Rear half of a toy robot's trunk, 100,000 a year. It holds battery, circuit board, neck and arms. Sizes in mm: x from the middle, y back from the chest seam, z above the floor.

- Cell: 30 wide, 25 high, 8 thick, under a 1.6 door with foam behind it. The door's captive M2 screw sits at x 19.6, z 132.
- Board: 49 × 38, centred at z 137, rear face at y 19.6. Holes at x ±19.3, z 151 and x 21.1, z 123.3.
- On the board: switch knob (x -8, z 151.7) to y 34.1; USB-C mouth (x 8, z 151.7) at y 30.1; cell socket at x 13.3, z 126.5.
- Neck post: 22 across, flanges at z 163.4 and 167. Between them two keys, 3 wide and 28 over both along x.
- Arm stubs: 15 across at z 144.3, shoulders at x 38.2 and 41.8. A hand may be pulled with 67 N, 129 from there. A 13 × 1.5 O-ring round each stub rubs in the bore.
- Pelvis: meets the shell from z 110 up; its two screws cross at x ±7, z 99.
- Leg wires: two 0.9 wires to each leg pass the waist at x ±19.7, y 0.
- Chest: its four screw bosses stand at x ±30, z 123.5 and 150, and end at y -12.
- Children mustn't reach the cell without a tool.

The board's depth sets the layout. I mould the shell in ABS with 2 mm walls and a hump at y 36. A recess with its floor at y 30 brings the USB mouth flush, and keeps the switch knob below the hump.

The battery bay's floor is at y 24.4. That leaves 2 mm between cell and door for squeezed foam. The third board boss stands about 8 mm from the cell's socket, so pushing in the plug doesn't bend the board.

Plastic threads would wear with each battery change, so the door screw gets a steel M2 nut. It is pressed in from inside, and an 0.8 mm lip is heat-staked over it, because a screwdriver's push would otherwise drive it out.

The arms turn in walls 3.2 mm thick, split through the bore so that the stubs can be laid in. Four wells take 2.6 mm screws into the chest. The 67 N pull has to be tested on the closed trunk.

The part in build123d (millimetres):

```python
"""Back shell."""

import math
from bisect import bisect
from functools import cache
from itertools import accumulate, pairwise
from build123d import *

DRAFT, RIB_DRAFT = 1.5, 0.6
PLAY = 0.15
LIP_H = 1.5
BIG, SMALL = 2.6, 2.3  # tapping screws
PILOT = 0.8  # of the screw's diameter
SEAT = 1.6  # plastic under a screw's head
SPIGOT = 1.2  # a boss stands this far in the end of its well
RING_CORD = 1.5
RING_SQUEEZE = 0.25
SEAT_GRIP = 0.02
NECK_D = 22
NECK_FLANGE = 29
NECK_KEY = 3
COLLAR_PAD = (163.6, 167)  # the torso's roof
TORSO_ROWS = ((106, -35, 35, 29.5, 2.6), (117, -37.5, 37.5, 31.5, 2.6), (126, -42, 42, 33.5, 2.7), (138, -42, 42, 35, 2.8), (150, -41.5, 41.5, 33, 2.8), (158, -39.5, 39.5, 27.5, 2.8), (161, -35, 35, 21, 2.6))
COLLAR_ROWS = ((153, -34, 34, 15, 2.8), (162, -35.6, 35.6, 16.5, 3), (166, -35, 35, 16, 3), (166.6, -29, 29, 13, 2.8))
FIN_ROWS = ((28, 150, 160, 19, 2.3), (37, 146.5, 163.5, 21, 2.3), (44, 149.5, 165, 17.5, 2.3), (50, 156.5, 166.2, 13.5, 2.3), (56.5, 160.4, 167.6, 8.5, 2.2), (59, 163.8, 167.4, 4.5, 2.2))
FIN_ROOM = ((26, 152, 158, 16.5, 2.3), (37, 148.8, 161.4, 18.8, 2.3), (43.2, 151, 162.9, 15.5, 2.3), (49, 157.6, 164, 11.5, 2.3), (55.5, 162.4, 165.2, 6, 2.2))
TORSO_WALL, NECK_RING_R = 2.0, 17.5
WAIST_Z, WAIST_R = 110.3, 108
KNOB = (43.5, 130.4, 3.0)  # x, z, radius
SHOULDER_Z = 144.3
SOCKET_R, SOCKET_END = 10.5, 45  # the shoulder boss
SOCKET_X = (38.4, 41.6)  # the wall behind it, in which the arm turns
TORSO_SCREWS, TORSO_SEAT = [(30, 150), (-30, 150), (30, 123.5), (-30, 123.5)], -12
PACK = [(0, 158.2), (26, 158, 6), (26, 115.5, 5), (0, 115.3)]  # the back's battery hump
PACK_Y = 36
BAY = (-20.5, 16.5, 118.8, 144.8)
BAY_Y, BAY_WALL = 24.4, 1.6
DOOR, DOOR_T, DOOR_SCREW = (-21.8, 23.8, 117.5, 146.1), 1.6, (19.6, 132)
CUP_D = 7.4
CUP_FOOT = PACK_Y - 3.5
CAPTIVE_D = 2
NUT, NUT_Y, NUT_BOSS = (4, 1.6), 28, (6.2, 7, 25.2)  # ISO 4032 M2; the face that it bears on; width, height and end of its boss
STAKE_LIP = 0.8  # the end of that boss is heat-staked over the nut
HOOK_W = 10
HOOK_L = 1.8
PANEL, PANEL_Y = (-16, 16, 147.8, 155.6), 30  # recess for switch and socket
MAIN_BOARD_Y = 19.6
MAIN_BOARD_Z = 137
MAIN_BOARD_HOLES, MAIN_BOARD_RESTS = [(19.3, 14), (-19.3, 14), (21.1, -13.7)], [(-15, -8), (6, -3.5)]  # the third screw takes the push of the cell's plug
SWITCH_AT, USB_AT = (-8, 14.7), (8, 14.7)  # on the main board
SWITCH_KNOB = 3.9
SWITCH_TRAVEL = 2.2
MAIN_SOCKETS = {"head": (0, 0.5), "left": (20.2, -6), "right": (-19, -15), "cell": (13.3, -10.5)}  # middles of their bodies
LEG_WIRE_X, LEG_WIRE_HOLE = 19.7, 4.2
PELVIS_SCREWS = [(7, 99), (-7, 99)]
PELVIS_SEAT = -13.7
WAIST_PLUG, WAIST_DEPTH = [(-14.5, 118), (14.5, 118), (14.5, 91.5, 5), (-14.5, 91.5, 5)], 15  # the box under the torso that the pelvis's screw wells run through
STUB_D = 15
STUB_COLLAR = 17.4
STUB_RING = 13


def step(start, length, degrees):
    return start[0] + length * math.cos(math.radians(degrees)), start[1] + length * math.sin(math.radians(degrees))


LEAN = math.tan(math.radians(DRAFT))
SKETCH = {"x": Plane.YZ, "y": Plane.XZ, "z": Plane.XY}  # outlines are (y, z), (x, z) and (x, y)


def level(axis, at):
    return SKETCH[axis].offset(-at if axis == "y" else at)


def both(half):
    """A symmetric outline from its right half."""
    return [*half, *((-c[0], *c[1:]) for c in half[::-1] if c[0])]


def flipped(corners, hand):
    return [(hand * c[0], *c[1:]) for c in corners]


def rect(u0, u1, v0, v1, r=0):
    return [(u, v, r) if r else (u, v) for u, v in ((u0, v0), (u1, v0), (u1, v1), (u0, v1))]


def centred(at, wide, high, r=0):
    return rect(at[0] - wide / 2, at[0] + wide / 2, at[1] - high / 2, at[1] + high / 2, r)


def edges_of(corners, grow, closed=True):
    """The lines and arcs of an outline through corners (u, v) or (u, v, radius), moved outward by grow."""
    spots = [Vector(c[0], c[1]) for c in corners]
    turn = math.copysign(1, sum(a.cross(b).Z for a, b in pairwise(spots + spots[:1])))
    bends = []
    for before, spot, after, corner in zip(spots[-1:] + spots, spots, spots[1:] + spots[:1], corners):
        come, go = (spot - before).normalized(), (after - spot).normalized()
        half = math.atan2(come.cross(go).Z, come.dot(go)) * turn / 2
        out = (come + go if abs(half) < 1.57 else go).normalized().cross(Vector(0, 0, turn))
        spot, sign = spot + out * (grow / math.cos(half)), math.copysign(1, half)
        r = max(corner[2] + sign * grow, 0.2) if len(corner) > 2 else 0
        reach = r * abs(math.tan(half))
        bends.append((spot - come * reach, spot - out * (sign * r * (1 / math.cos(half) - 1)), spot + go * reach))
    edges = []
    for bend, following in pairwise(bends + bends[:1] * closed):
        if (bend[0] - bend[2]).length > 1e-6:
            edges.append(Edge.make_three_point_arc(*bend))
        edges.append(Edge.make_line(bend[2], following[0]))
    return edges


def outline(corners, grow=0.0):
    return Wire(edges_of(corners, grow))


def prism(corners, axis, start, end, draft=0.0, grow=0.0):
    """An outline drawn along an axis; it has its size at start and narrows by the draft toward end."""
    if not draft:
        return Solid.extrude(level(axis, start) * Face(outline(corners, grow)), level(axis, end).origin - level(axis, start).origin)
    shrink = abs(end - start) * math.tan(math.radians(draft))
    return Solid.make_loft([level(axis, start) * outline(corners, grow), level(axis, end) * outline(corners, grow - shrink)], ruled=True)


def turned(profile, axis="z", at=(0, 0)):
    """A body of revolution from corners (radius, place along the axis[, fillet])."""
    along, origin = Vector(*(float(axis == a) for a in "xyz")), SKETCH[axis].from_local_coords(at)
    across = Vector(0.6, 0, 0.8) if axis == "y" else Vector(0, 0, 1) if axis == "x" else Vector(1, 0, 0)
    return Solid.revolve(Plane(origin, across, across.cross(along)) * Face(outline(profile)), 360, Axis(origin, along))


def rod(axis, at, start, end, d, draft=0.0):
    """A round pin of diameter d at start, narrowing by the draft toward end."""
    return turned([(0, start), (d / 2, start), (d / 2 - abs(end - start) * math.tan(math.radians(draft)), end), (0, end)], axis, at)


def block(x0, x1, y0, y1, z0, z1):
    return Solid.make_box(abs(x1 - x0), abs(y1 - y0), abs(z1 - z0), Plane((min(x0, x1), min(y0, y1), min(z0, z1))))


def half_space(side, axis="y", start=0):
    return prism(rect(-400, 400, -400, 400), axis, start, side * 400)


def joined(first, *others):
    return first.fuse(*others) if others else first


def common(shape, other):
    return Compound(shape.intersect(other).solids())


def section(at, low, high, depth, full_low, full_high, tilt):
    """Half a section of a skin: an arch from low to high that leans in from the parting plane."""
    mid, half, fine = (low + high) / 2, (high - low) / 2, []
    for k in range(201):
        c, s, full = math.cos(k * math.pi / 200), math.sin(k * math.pi / 200), full_high if k < 100 else full_low
        r = (abs(c) ** full + abs(s) ** full) ** (-1 / full)
        fine.append((mid + (half - LEAN * depth * r * s) * r * c, depth * r * s * (0 < k < 200)))
    run = [0, *accumulate(math.dist(a, b) for a, b in pairwise(fine))]
    points = [between(run, fine, run[-1] * k / 12) for k in range(13)]
    ways = [Vector(tilt * way, -LEAN, way).normalized() * (run[-1] / 12) for way in (1, -1)]
    return Edge.make_spline([(at + tilt * h, u, h) for u, h in points], ways, parameters=list(range(13)), scale=False)


def between(places, values, place):
    k = min(max(bisect(places, place), 1), len(places) - 1)
    t = (place - places[k - 1]) / (places[k] - places[k - 1])
    return [a + (b - a) * t for a, b in zip(values[k - 1], values[k])]


@cache
def flowing(rows, grow):
    """Close rows on the smooth curves that the given rows guide, moved outward by grow."""
    rows = [(*r, r[-1])[:6] for r in rows]
    for _ in range(4):
        rows = [rows[0], *(between((0, 1), pair, t) for pair in pairwise(rows) for t in (0.25, 0.75)), rows[-1]]
    places, guides = [r[0] for r in rows], []
    for column, out in ((1, -1), (2, 1), (3, 1)):
        slopes = [math.atan2(b[column] - a[column], b[0] - a[0]) for a, b in zip(rows[:1] + rows, rows[1:] + rows[-1:])]
        moved = [(r[0] - out * grow * math.sin(s), r[column] + out * grow * math.cos(s)) for r, s in zip(rows, slopes)]
        moved = [m for k, m in enumerate(moved) if all(m[0] > earlier[0] for earlier in moved[:k])]
        guides.append(([m[0] for m in moved], moved))
    steps = [places[0] - grow + (places[-1] - places[0] + 2 * grow) * k / 200 for k in range(201)]
    return [(s, *(between(*g, s)[1] for g in guides), *between(places, rows, min(max(s, places[0]), places[-1]))[4:]) for s in steps]


def half_body(arches, along, pull, side, ruled=False):
    """The solid under a loft of arches, laid along an axis and standing on the parting plane."""
    shell = Shell.make_loft([Wire([a]) for a in arches], ruled)
    rims = [e for e in shell.edges() if abs((e @ 0.5).Z) < 1e-4]
    across = sorted((e for e in shell.edges() if abs((e @ 0.5).Z) > 1e-4), key=lambda e: (e @ 0).X)
    ends = [(e, Edge.make_line(e @ 0, e @ 1)) for e in (across[0], across[-1])]
    solid = Solid(Shell([*shell.faces(), *(Face(Wire(end)) for end in ends), Face(Wire(rims + [chord for _, chord in ends]))]))
    x_dir, z_dir = (Vector(*(float(name == a) for a in "xyz")) for name in (along, pull))
    way = 1 if sum(z_dir.cross(x_dir)) > 0 else -1
    solid = Plane((0, 0, 0), x_dir, z_dir * way) * solid
    return solid if way == side else solid.mirror(SKETCH[pull])


@cache
def skin(rows, along, pull, side, grow=0.0):
    """One half of a sculpted body, lofted through its rows; grow moves its skin outward."""
    fine, count = flowing(rows, grow), min(2 * len(rows) + 5, 23)
    run = [0, *accumulate(math.hypot(b[0] - a[0], max(abs(b[c] - a[c]) for c in (1, 2, 3))) for a, b in pairwise(fine))]
    return half_body([section(*between(run, fine, run[-1] * k / (count - 1)), 0.6 * LEAN * (1 - 2 * k / (count - 1))) for k in range(count)], along, pull, side)


def ring_bore(ring):
    return ring + 2 * (RING_CORD - RING_SQUEEZE)


def boss_d(screw):
    return screw + 2.7


def well_d(screw):
    return screw + 3.0


def boss(axis, at, seat, root, screw):
    """A screw boss from its seat back to its root, cored to the pilot size, with a lead-in."""
    way, r, pilot = math.copysign(1, root - seat), boss_d(screw) / 2, PILOT * screw / 2 + 0.02
    lean = abs(root - seat) * math.tan(math.radians(RIB_DRAFT))
    return turned([(pilot + 0.3, seat), (r - 0.3, seat), (r, seat + way * 0.3), (r + lean, root), (pilot - lean, root), (pilot, seat + way * 0.3)], axis, at)


def well(axis, at, seat, root, screw):
    """The tube of a screw well, whose end takes the boss."""
    way, r = math.copysign(1, root - seat), well_d(screw) / 2 + 1.2
    cup, lean = boss_d(screw) / 2 + 0.1, abs(root - seat) * math.tan(math.radians(RIB_DRAFT))
    return turned([(0, seat), (cup, seat), (cup + 0.2, seat - way * SPIGOT), (r, seat - way * SPIGOT), (r + lean, root), (0, root)], axis, at)


def well_bore(axis, at, seat, root, screw, grow=0.0):
    way, r, clear = math.copysign(1, root - seat), well_d(screw) / 2 + grow, screw / 2 + PLAY
    lean = abs(root - seat) * math.tan(math.radians(RIB_DRAFT))
    return turned([(0, seat), (clear, seat), (clear, seat + way * SEAT), (r, seat + way * SEAT), (r + lean, root), (0, root)], axis, at)


def inside(clip, side, shapes, axis="y"):
    """Bosses and ribs, trimmed where they run into the wall; past the parting plane they stand free."""
    return common(joined(*shapes), clip.fuse(half_space(-side, axis)))


def lip(outer, inner, side, axis="y", limit=None):
    """The rim between two skins, drawn LIP_H toward side."""
    rims = [body.faces().filter_by(SKETCH[axis]).sort_by(SortBy.AREA)[-1] for body in (outer, inner)]
    ring = Compound([Solid.extrude(face, level(axis, side * LIP_H).origin) for face in rims[0].cut(rims[1]).faces()])
    return common(ring, limit) if limit else ring


def torso_skin(side, grow=0.0):
    rows = TORSO_ROWS if side < 0 else tuple((z, a, b, depth * 0.88, full) for z, a, b, depth, full in TORSO_ROWS)  # the back is flatter
    return skin(rows, "z", "y", side, grow)


def above_waist(side, grow=0.0):
    """All that lies above the curved waist seam."""
    return rod("y", (0, WAIST_Z + WAIST_R), -side * 5, side * 60, 2 * (WAIST_R + grow + 0.07), 0.8)


@cache
def torso_body(side, grow=0.0):
    """Chest or back with its collar, neck ring, fins, shoulder bosses and waist plug, as one solid."""
    hollow = grow <= -TORSO_WALL
    fin = skin(FIN_ROOM, "x", "y", side) if hollow else skin(FIN_ROWS, "x", "y", side, grow)
    roof, end = COLLAR_PAD[0] if hollow else COLLAR_PAD[1] + grow, SOCKET_END + grow
    socket = turned([(0, 33), (SOCKET_R + grow, 33), (SOCKET_R + grow, end - 0.1, 0.3), (STUB_D / 2, end), (0, end)], "x", (0, SHOULDER_Z))
    ring = turned([(0, 155), (NECK_RING_R + grow, 155), (NECK_RING_R + grow, roof - 0.25, 0.6), (NECK_D / 2, roof), (0, roof)])
    rounds = [common(shape, half_space(side)) for shape in ([ring] if hollow else [ring, socket, socket.mirror(Plane.YZ)])]
    body = torso_skin(side, grow).fuse(skin(COLLAR_ROWS, "z", "y", side, grow * (1.6 if hollow else 1)), fin, fin.mirror(Plane.YZ), *rounds)
    if side > 0:
        body = body.fuse(prism(both(PACK), "y", 14 - grow, PACK_Y + grow, DRAFT, grow))
    return common(body, above_waist(side, grow)).fuse(prism(WAIST_PLUG, "y", 0, side * (WAIST_DEPTH + grow), 1, grow))


def shoulder_walls(side):
    """The thick walls in which the arms turn; they run up through the fins."""
    return [prism(flipped(rect(*SOCKET_X, 115, 170), h), "y", 0, side * 25, -RIB_DRAFT) for h in (1, -1)]


def torso_notches(side):
    """Seats of neck and shoulders, and the ways for leg wires and pelvis wells."""
    (inner, outer), bore, collar = SOCKET_X, ring_bore(STUB_RING) / 2, STUB_COLLAR / 2 + 0.2
    stubs = [turned([(0, h * (inner - 1)), (bore, h * (inner - 1)), (bore, h * outer), (collar, h * (outer + 0.05)), (collar, h * 48), (0, h * 48)], "x", (0, SHOULDER_Z)) for h in (1, -1)]
    wires = [rod("z", (h * LEG_WIRE_X, 0), WAIST_Z - 1, WAIST_Z + 6, LEG_WIRE_HOLE) for h in (1, -1)]
    keys = block(-NECK_FLANGE / 2 + 0.3, NECK_FLANGE / 2 - 0.3, -NECK_KEY / 2 - 0.05, NECK_KEY / 2 + 0.05, COLLAR_PAD[0] - 1, COLLAR_PAD[1] + 1)
    tube = well_d(BIG) + 2.4 + 2 * (side * WAIST_DEPTH - PELVIS_SEAT + SPIGOT) * math.tan(math.radians(RIB_DRAFT))
    wells = [rod("y", at, side * (WAIST_DEPTH - 3), side * (WAIST_DEPTH + 1), tube + 0.2) for at in PELVIS_SCREWS]
    return [rod("z", (0, 0), COLLAR_PAD[0] - 1, COLLAR_PAD[1] + 1, NECK_D + 0.2), keys, *stubs, *wires, *wells]


def torso_lip(side):
    near, far = (1.05, 1.95) if side < 0 else (0.92, 2.6)
    limit = Compound([block(h * 30, h * 50, -5, 5, 120 - (side > 0) * 0.4, 127.5 + (side > 0) * 0.4) for h in (1, -1)])
    return lip(torso_skin(-1, -near), torso_skin(-1, -far), 1, limit=limit)


@cache
def torso_shell(side):
    x, z, r = KNOB
    with BuildPart() as shell:
        add(torso_body(side))
        add([common(turned([(0, h * 39.5), (r - 0.6, h * 39.5), (r - 0.6, h * (x - 1.4)), (r, h * x, 1.5), (r - 1, h * (x + r), 1.5), (0, h * (x + r))], "x", (0, z)), half_space(side)) for h in (1, -1)])
        add(torso_body(side, -TORSO_WALL).cut(*shoulder_walls(side)), mode=Mode.SUBTRACT)
        add(torso_notches(side), mode=Mode.SUBTRACT)
    return shell.part


def back_pockets(grow=0.0):
    """The cell's bay and the recess for switch and socket."""
    return [prism(rect(*BAY, 1), "y", BAY_Y - grow, PACK_Y + 1, -1, grow), prism(rect(*PANEL, 2), "y", PANEL_Y - grow, PACK_Y + 1, -1, grow)]


def hook_slot():
    z = DOOR_SCREW[1]
    under, edge, floor = PACK_Y - DOOR_T, DOOR[0] - PLAY, BAY_Y - BAY_WALL - 1
    return prism([(DOOR[0] - HOOK_L - 0.4, floor), (BAY[0] + 0.4, floor), (BAY[0] + 0.2, under + 0.1), (edge, under + 0.1), (edge, under - 0.45), (DOOR[0] - HOOK_L - 0.2, under - 0.45)], "z", z - HOOK_W / 2 - 0.3, z + HOOK_W / 2 + 0.3)


def on_board(at):
    return at[0], MAIN_BOARD_Z + at[1]


def hexagon(at, across):
    """Its flats face along x."""
    return [step(at, across / math.sqrt(3), 30 + 60 * k) for k in range(6)]


def nut_pocket():
    """The nut is pressed in from the inside, and the door's screw draws it against its seat."""
    seat, low = hexagon(DOOR_SCREW, NUT[0] - 2 * SEAT_GRIP), NUT_Y - NUT[1]
    return joined(prism(seat, "y", NUT_Y, low), prism(seat, "y", low, BAY_Y - BAY_WALL - 1, -2))


@cache
def moulded_back_shell():
    ledge, corner = PACK_Y - DOOR_T, on_board(MAIN_BOARD_HOLES[2])
    posts = [*(well("y", at, TORSO_SEAT, 35, BIG) for at in TORSO_SCREWS), *(boss("y", on_board(at), MAIN_BOARD_Y, PACK_Y, SMALL) for at in MAIN_BOARD_HOLES),
             prism(centred(corner, 7.4, 3.8), "y", BAY_Y - 1, ledge, -RIB_DRAFT).cut(rod("y", corner, MAIN_BOARD_Y, PACK_Y, boss_d(SMALL) - 1.4)),  # ties the third boss to both walls
             *(rod("y", on_board(at), BAY_Y - 1, MAIN_BOARD_Y, 2.2, 2) for at in MAIN_BOARD_RESTS), prism(rect(*DOOR, 2), "y", PACK_Y, ledge - 1.4, 1, 0.9),
             rod("y", DOOR_SCREW, PACK_Y, CUP_FOOT - 1.4, CUP_D + 3, 1), prism(centred(DOOR_SCREW, *NUT_BOSS[:2], 2), "y", CUP_FOOT, NUT_BOSS[2], RIB_DRAFT)]
    with BuildPart() as back:
        add(torso_shell(1))
        add(inside(torso_body(1, -1.3), 1, posts + back_pockets(BAY_WALL)))
        add([*back_pockets(), prism(rect(*DOOR, 2), "y", ledge, PACK_Y + 1, 0, PLAY), hook_slot()], mode=Mode.SUBTRACT)
        add([well_bore("y", at, TORSO_SEAT, 38, BIG) for at in TORSO_SCREWS], mode=Mode.SUBTRACT)
        add([rod("y", DOOR_SCREW, ledge, CUP_FOOT, CUP_D + 0.6, 1), rod("y", DOOR_SCREW, CUP_FOOT, NUT_Y, CAPTIVE_D + 0.6, DRAFT), nut_pocket()], mode=Mode.SUBTRACT)
        with BuildSketch(level("y", PANEL_Y + 0.5)):
            with Locations(on_board(SWITCH_AT)):
                Rectangle(SWITCH_KNOB + SWITCH_TRAVEL + 1, SWITCH_KNOB + 1)
            with Locations(on_board(USB_AT)):
                SlotOverall(9.8, 4)
        extrude(amount=3, mode=Mode.SUBTRACT)
        add(prism(centred(on_board(MAIN_SOCKETS["cell"]), 5.4, 8.8), "y", BAY_Y + 0.5, BAY_Y - 3), mode=Mode.SUBTRACT)
        add(torso_lip(1), mode=Mode.SUBTRACT)
    return back.part


(wide, high, end), low, (x, z) = NUT_BOSS, NUT_Y - NUT[1], DOOR_SCREW
with BuildPart() as back:
    add(moulded_back_shell())
    add(prism(hexagon(DOOR_SCREW, NUT[0] + 0.4), "y", low, low - STAKE_LIP))
    add([prism(rect(BAY[1] + BAY_WALL + 0.1, x + wide / 2 + 0.2, z - high / 2 - 0.2, z + high / 2 + 0.2), "y", low - STAKE_LIP, end - 0.2), rod("y", DOOR_SCREW, low, end, CAPTIVE_D + 0.6)], mode=Mode.SUBTRACT)

result = back.part
```
